Sheets of this kind stack up into the iron core of a servo rotor, behind one end sheet that has four 1.5 mm holes, 17.5 mm from the axis and 90° apart. The core carries three rows of eight magnets, each 25.4 mm long; their curved feet lie on a 42.5 mm circle and span 37° each. It is pressed on a 28.04 mm shaft with a slot 5.97 mm wide and 1.4 mm deep, which must line up with the middle of a magnet; the end sheet's first hole lies 22.5° from that slot, anticlockwise seen from behind. Peak torque is 19.8 Nm at up to 5000 rpm, and the magnetic flux in the core is steady. One motor takes 152 sheets, so 1,824,000 are needed a year.

Steady flux causes little loss, so the sheet can be 0.5 mm M400-50A; thinner steel would only mean more strokes. At 1.8 million a year the die does all the work. It half-shears four pegs 0.3 mm deep, 0.02 mm larger than the pits they enter, and presses each sheet onto the last, so the core leaves the press in one piece.

The 28 mm bore is 0.04 mm under the shaft. A tab 5.7 mm wide and 1.2 mm high enters the shaft's slot, drives the core and sets one magnet over the slot.

Neighbouring magnets leave 3 mm between them on the 42.5 mm rim. Eight ribs, 2.8 mm wide and 1 mm high, fill those gaps and space the magnets without a fixture. Eight 3.5 mm holes lie under the magnets' middles.

The model, in CadQuery:

```python
"""Rotor lamination."""

import math
import cadquery as cq

INTERLOCK_D = 1.5
INTERLOCK_FIT = 0.02
CORE_SHEET_T = 0.5
CORE_INTERLOCK_H = 0.3
POLES = 8
CORE_BORE = 28
CORE_D = 42.5
CORE_RIB, CORE_HOLE, CORE_HOLE_R = (2.8, 1), 3.5, 17.5
CORE_TAB = (5.7, 1.2)


def polar(radius, angle):
    return radius * math.cos(math.radians(angle)), radius * math.sin(math.radians(angle))


CORE_INTERLOCKS = [polar(CORE_HOLE_R, 180 / POLES + k * 90) for k in range(4)]


def discs(places, diameter, z=0.0):
    return cq.Workplane("XY", origin=(0, 0, z)).pushPoints(places).circle(diameter / 2)


def rounded_plate(length, width, radius):
    return (
        cq.Workplane("XY")
        .rect(length, width)
        .extrude(CORE_SHEET_T)
        .edges("|Z")
        .fillet(radius)
    )


def rotor_sheet():
    rib = rounded_plate(2 * CORE_RIB[1], CORE_RIB[0], 0.4).val()
    ribs = (  # ribs that space the magnets
        cq.Workplane("XY")
        .polarArray(CORE_D / 2, 180 / POLES, 360, POLES)
        .eachpoint(lambda loc: rib.moved(loc))
    )
    bore = cq.Workplane("XY").circle(CORE_BORE / 2).extrude(CORE_SHEET_T)
    tab = rounded_plate(CORE_TAB[0], 2 * CORE_TAB[1], 0.3).translate((0, CORE_BORE / 2, 0))
    holes = (
        cq.Workplane("XY")
        .polarArray(CORE_HOLE_R, 0, 360, POLES)
        .circle(CORE_HOLE / 2)
        .extrude(CORE_SHEET_T)
    )
    return (
        cq.Workplane("XY")
        .circle(CORE_D / 2)
        .extrude(CORE_SHEET_T)
        .union(ribs)
        .cut(bore)
        .union(tab)
        .cut(holes)
    )


sheet = rotor_sheet()
places = CORE_INTERLOCKS
thickness = CORE_SHEET_T
depth = CORE_INTERLOCK_H

result = (
    sheet
    .union(discs(places, INTERLOCK_D + INTERLOCK_FIT).extrude(-depth))
    .cut(discs(places, INTERLOCK_D, thickness).extrude(-depth))
)
```
